An analyzer's reactions run in a heated ring at 37 °C, in a case at about 25 °C. The chamber around the ring has no floor yet. Design one that keeps the heat in.

Datum: the ring's axis, at the underside of its flat heater; −y is the front.
- Ring: outer radius 137 mm, inner 104 mm, open at the front. The heater under it runs from radius 118.5 to 136 mm, with the same opening.
- A spindle 37 mm across turns on the axis.
- Four hexagonal posts, 8 mm across flats, carry the ring at radius 110 mm, at 60°, 120°, 235° and 305° from +x.
- From the front comes a track 80 mm wide. A waste chute 78 mm wide stands at y −119 to −100 mm.
- Sensor leads leave downward at (0, 72).
- A motor below leaves 16 mm of height.
- Heater power is 50 W; losses through the floor should be a small part of it.
- 600 a year.

Foam sheet does the whole job: it insulates, weighs nearly nothing and can be stuck to the heater from below. I make it a disc of 137 mm radius rather than a ring, so that it also shuts the middle of the chamber.

At 10 mm thick it leaves 6 mm above the motor. With a conductivity of about 0.035 W/m K, the loss is 0.035 × 0.059 m² × 12 K / 0.010 m = 2.5 W, a twentieth of the heater's power.

The cut-outs follow what passes through:
- a notch 82 mm wide from the front to y −98, which clears the track by 1 mm a side and the chute by 2 mm
- a 44 mm hole in the middle, 3.5 mm clear of the turning spindle
- four 12 mm holes for the posts
- one 18 mm hole that gathers all the sensor leads

Every cut is straight through, so the disc is knife-cut from sheet.

CAD program (build123d, mm):

```python
"""Channel lagging. Foam floor of the incubator, under the heater; the sensors' leads leave by one hole.

z = 0 is the foam's underside; the brief's datum, the heater's underside, is at z = 10.
"""

from math import cos, radians, sin
from build123d import *

MID = -22  # x of the ring's axis and of the track's middle, in the analyzer
INCUBATOR = (MID, 204)
HOUSING_D = 40
TRACK_HALF = 40
CHANNEL_R = (104, 137)
CHANNEL_BOLT_R = 110
CHANNEL_BOLTS = (60, 120, 235, 305)
LAGGING_T = 10
CHAMBER_HOLE = (0, 72)
CHUTE_Y = (85, 104)
TOP = (Align.CENTER, Align.CENTER, Align.MAX)


def polar(r, angle, centre=(0, 0)):
    return (centre[0] + r * cos(radians(angle)), centre[1] + r * sin(radians(angle)))


def up(xy, z, turn=0):
    return Location((*xy, z), (0, 0, turn))


def polygon(points):
    """A face with these corners that looks up."""
    area = sum(a[0] * b[1] - b[0] * a[1] for a, b in zip(points, [*points[1:], points[0]]))
    return Face(Wire.make_polygon([(*p, 0) for p in (points if area > 0 else points[::-1])]))


def rounded(points, r):
    face = polygon(points)
    return face.fillet_2d(r, face.vertices())


def pane(x0, x1, y0, y1, r=0):
    points = [(x0, y0), (x1, y0), (x1, y1), (x0, y1)]
    return rounded(points, r) if r else polygon(points)


def disc(r, centre=(0, 0)):
    return Face(Wire.make_circle(r, Plane(origin=(*centre, 0))))


def along_z(face, z0, z1, mode=Mode.ADD):
    extrude(Plane.XY.offset(z0) * face, z1 - z0, dir=(0, 0, 1), mode=mode)


def drill(places, d, depth):
    """Holes down the z axis of each place."""
    with Locations(*places):
        Cylinder(d / 2, depth, align=TOP, mode=Mode.SUBTRACT)


def through(points, d, top, depth=None):
    drill([up(p, top) for p in points], d, depth or top)


CHANNEL_HOLES = [polar(CHANNEL_BOLT_R, angle) for angle in CHANNEL_BOLTS]

with BuildPart() as foam:
    along_z(disc(CHANNEL_R[1]), 0, LAGGING_T)
    along_z(pane(-TRACK_HALF - 1, TRACK_HALF + 1, -2 * CHANNEL_R[1], CHUTE_Y[1] + 2 - INCUBATOR[1]), 0, LAGGING_T, Mode.SUBTRACT)
    through([(0, 0)], HOUSING_D + 4, LAGGING_T)
    through(CHANNEL_HOLES, 12, LAGGING_T)
    through([CHAMBER_HOLE], 18, LAGGING_T)

result = foam.part
```
